Each of the two seats in an open-sided airport tractor needs a rail at its outer side, so that the occupant does not slide out in a bend. We need 120 a year.

Heights are from the deck; lengths run forward from the rear bolt of the base.

- It stands on a steel base strip, 40 mm wide, whose top is at 10 mm. M10 bolt heads stand at 0 and 470 mm and need room for a socket.
- The strip has a 10 mm vent hole at 425 mm, for any closed hollow above it.
- Sideways there is room from 20 mm inboard of the strip's centre line (belt reel) to 27 mm outboard (fender).
- It must support the hip at 280 mm height or more, over at least 200 mm of length.
- People slide in over the front end, so it should fall away there.
- Load: 400 N sideways at the top, from a 100 kg occupant at 0.4 g.
- Outdoor use.

A smooth hoop that people lean on and slide over suggests bent tube: one piece, no sharp ends. I take mild steel tube, 25 mm outside with a 2 mm wall. It leaves 7.5 mm to the belt reel and 14.5 mm to the fender.

The legs stand at 45 and 425 mm, each 45 mm from its bolt, so a socket fits. The front leg stands over the vent hole, which lets the tube breathe during welding.

The top runs almost level and peaks at 326 mm above the deck. In front it slopes down and forward to a short upright leg, which eases getting in. All three bends have the same 60 mm radius, so one bending tool makes the whole rail.

If one leg takes the whole push, 400 N × 304 mm on a section modulus of 770 mm³ gives 158 MPa, below the 235 MPa yield.

The model, in CadQuery:

```python
"""Hip rail. x runs forward from a point 15 mm ahead of the base's rear bolt, z up from the deck."""

import math
import cadquery as cq

HIP_FOOT_T = 10

HIP_RAIL, HIP_TUBE, HIP_BEND = [(410, HIP_FOOT_T), (410, 85), (305, 300), (30, 318), (30, HIP_FOOT_T)], (25, 2), 60

path = cq.Workplane("XZ").moveTo(*HIP_RAIL[0])
for before, corner, after in zip(HIP_RAIL, HIP_RAIL[1:], HIP_RAIL[2:]):
    point = cq.Vector(*corner)
    back, on = (cq.Vector(*before) - point).normalized(), (cq.Vector(*after) - point).normalized()
    run = HIP_BEND / math.tan(back.getAngle(on) / 2)
    bend_start, bend_end = point + back * run, point + on * run
    path = path.lineTo(bend_start.x, bend_start.y).tangentArcPoint((bend_end.x, bend_end.y), relative=False)
path = path.lineTo(*HIP_RAIL[-1]).wire()

result = (
    cq.Workplane("XY", origin=(HIP_RAIL[0][0], 0, HIP_RAIL[0][1]))
    .circle(HIP_TUBE[0] / 2)
    .circle(HIP_TUBE[0] / 2 - HIP_TUBE[1])
    .sweep(path)
)
```
